Right side skin of a driverless truck. Positions are (y,z) in mm: y toward the forks, z above the floor. 60 a year, indoors, painted white.

- Room: y 92–1530, z 45–1600. It lies flat on frame and hull.
- Hull and frame screws M6: (320,602) (320,888) (790,1313) (1105,430) (1312,780) (1437,137).
- Bumper rail: M5 at z 65, y 130–1450 every 330; 8.5 mm cable sleeve at (1225,65).
- Rear door hinges, M6: y 112, z 922, 958, 1422, 1458.
- Battery door, y 346–1146, z 874–1190; hinges M6: y 1170, z 912, 948, 1112, 1148.
- Battery, y 585–999, z 225–852, rolls out here. A removable panel covers the way: M6 at y 511 and 1074, z 176, 540 into the hull, z 858 into this skin.
- Isolator knob, 62 mm, at (410,795).
- Load wheel's axle, 50 mm head at (1370,125), 1 mm behind this skin; a 32 mm hole shows it.
- Stop button, 60 mm, at (1450,935), set deeper; a hand must reach it.
- People brush past the front edge.

One sheet covers the whole side, so the holes for hinges, rail and panel keep their places to each other. It is 2 mm DC01, laser-cut, which needs no tooling for 60 a year and folds cleanly.

A single stepped opening serves door and battery. The lower part, 535 mm wide, passes the battery; the upper part leaves 4 mm round the door. Behind the panel's two upper screws there is no frame, so M6 clinch nuts are pressed into the skin there.

The hull is welded, so most screw holes are 7.5 mm for M6. The knob gets a 70 mm hole, 4 mm clear all round. The axle's 32 mm hole lies on the axle's middle, at (1370,125), and the skin covers the head's outer 9 mm all round. A hole 20 mm higher would show only the upper part of the head.

At the front a notch 140 mm high with 45 mm corner radii opens the way to the stop button. The four free front edges are folded inward by 20 mm. That stiffens the sheet where no frame backs it and gives people a rounded edge to brush past. Each fold stops 4 mm short of its corners so that neighbouring lips do not meet. That leaves bare sheet corners at (1496,865) and (1496,1005), where a hand reaches for the stop button, and at (1506,235) and (1506,45), and a blunter one at (1293,1600), at head height. Left square, they could scratch a hand or catch a sleeve, so these five have a 3 mm radius, which ends before the folds begin. The notch's edge, the top edge and the folds' ends are deburred before painting.

CAD program (CadQuery, mm):

```python
"""Right cover."""

from math import acos, sin, tan
import cadquery as cq

CLEAR = {3: 3.4, 4: 4.5, 5: 5.5, 6: 6.6, 8: 9, 10: 11, 12: 13.5, 16: 17.5, 22: 22.5}  # 22.5: IEC 60947-5-1
DECK_Z = 1600
SKIRT_Z = 45
SKIN, SKIN_R, LIP, COVER_HOLE = 2, 2, 20, 7.5
SEAM_Y = 90
SEAM = 2
WING_TOP_Y, WING_Y, KNEE_Z, TOE_Y, TOE_Z = 1293, 1496, 1190, 1506, 235
STOP_Z = 935
STOP_NOTCH_Y = 1415
STOP_NOTCH_H = 140
COVER_SCREWS = [(1105, 430), (1312, 780), (1437, 137)]
BRACE_SCREW = (790, 1313)
AXLE_HOLE, AXLE_HOLE_D = (1370, 125), 32
HATCH_POST_SCREW, HATCH_CHEEK_SCREW = (320, 888), (320, 602)
RAIL_Z = 65
RAIL_SCREWS = range(130, 1451, 330)
EDGE_CABLE_Y = 1225
EDGE_HOLE = 9
BAY_Y, BAY_Z, BAY_LAP = (525, 1060), (190, 870), 28  # the opening where the battery rolls out
BAY_SCREW_Y = (BAY_Y[0] - BAY_LAP / 2, BAY_Y[1] + BAY_LAP / 2)
BAY_SCREWS, BAY_NUTS = [(y, z) for y in BAY_SCREW_Y for z in (176, 540)], [(y, 858) for y in BAY_SCREW_Y]
BAY_DOOR_Y, BAY_DOOR_GAP, BAY_HINGE_Z = (346, 1146), 4, [930, 1130]  # the door above that opening
BAY_DOOR_Z, BAY_HINGE_Y = (BAY_Z[1] + BAY_DOOR_GAP, 1190), BAY_DOOR_Y[1] + SEAM
ISOLATOR = (410, 795)
KNOB_WAY = 70
HINGE_Z = [940, 1440]
HINGE_PITCH = 36
HINGE_REACH = 22
SIDES = (-1, 1)
X = cq.Vector(1, 0, 0)


def outline(wp, *corners):
    """A closed wire through the corners; a third number is the radius of that corner."""
    spots = [cq.Vector(c[0], c[1]) for c in corners]
    for k, (corner, p) in enumerate(zip(corners, spots)):
        run = [p]
        if len(corner) == 3:
            a, b = (spots[k - 1] - p).normalized(), (spots[(k + 1) % len(spots)] - p).normalized()
            r, half = corner[2], acos(a.dot(b)) / 2
            run = [p + a * (r / tan(half)), p + (a + b).normalized() * (r / sin(half) - r), p + b * (r / tan(half))]
        run = [(v.x, v.y) for v in run]
        wp = wp.lineTo(*run[0]) if k else wp.moveTo(*run[0])
        if len(run) == 3:
            wp = wp.threePointArc(run[1], run[2])
    return wp.close()


def hinge_screws(y, heights):
    return [(y + HINGE_REACH, z + s * HINGE_PITCH / 2) for z in heights for s in SIDES]


def bay_opening(wp):
    (a, b), (low, sill) = BAY_Y, BAY_Z
    rear, front, high = BAY_DOOR_Y[0] - BAY_DOOR_GAP, BAY_DOOR_Y[1] + BAY_DOOR_GAP, BAY_DOOR_Z[1] + BAY_DOOR_GAP
    return outline(wp, (a, low, 10), (b, low, 10), (b, sill, 3), (front, sill, 5),
                   (front, high, 5), (rear, high, 5), (rear, sill, 5), (a, sill, 3))


def side_cover():
    """The outer face lies on x = 0; the free front edges are folded inward."""
    notch = (STOP_Z - STOP_NOTCH_H / 2, STOP_Z + STOP_NOTCH_H / 2)
    toe, instep, ankle = (TOE_Y, SKIRT_Z), (TOE_Y, TOE_Z), (WING_Y, TOE_Z)
    under, over, knee, top = (WING_Y, notch[0]), (WING_Y, notch[1]), (WING_Y, KNEE_Z), (WING_TOP_Y, DECK_Z)
    fold = SKIN + SKIN_R
    bare_r = 3  # rounds the corners that the folds leave bare, and ends before the folds begin

    cover = outline(
        cq.Workplane("YZ"),
        (SEAM_Y + SEAM, SKIRT_Z), (*toe, bare_r), (*instep, bare_r), ankle, (*under, bare_r), (STOP_NOTCH_Y, notch[0], 45),
        (STOP_NOTCH_Y, notch[1], 45), (*over, bare_r), knee, (*top, bare_r), (SEAM_Y + SEAM, DECK_Z),
    ).extrude(-SKIN)
    cover = bay_opening(cover).cutBlind(-SKIN)

    screws = [*COVER_SCREWS, BRACE_SCREW, HATCH_POST_SCREW, HATCH_CHEEK_SCREW,
              *hinge_screws(SEAM_Y, HINGE_Z), *hinge_screws(BAY_HINGE_Y, BAY_HINGE_Z), *BAY_SCREWS]
    for d, places in (
        (COVER_HOLE, screws),
        (CLEAR[6], [(y, RAIL_Z) for y in RAIL_SCREWS]),
        (EDGE_HOLE, [(EDGE_CABLE_Y, RAIL_Z)]),
        (8.7, BAY_NUTS),  # for M6 clinch nuts
        (AXLE_HOLE_D, [AXLE_HOLE]),
        (KNOB_WAY, [ISOLATOR]),
    ):
        cover = cover.pushPoints(places).circle(d / 2).cutBlind(-SKIN)

    for a, b in ((toe, instep), (ankle, under), (over, knee), (knee, top)):
        run = cq.Vector(0, *b) - cq.Vector(0, *a)
        way = run.normalized()
        across = cq.Plane(cq.Vector(0, *a) + way * fold, way.cross(X), way)
        lip = outline(
            cq.Workplane(across),
            (-fold, 0), (fold + SKIN, 0, SKIN_R + SKIN), (fold + SKIN, LIP),
            (fold, LIP), (fold, SKIN, SKIN_R), (-fold, SKIN),
        ).extrude(run.Length - 2 * fold)
        cover = cover.union(lip)
    return cover


result = side_cover()
```
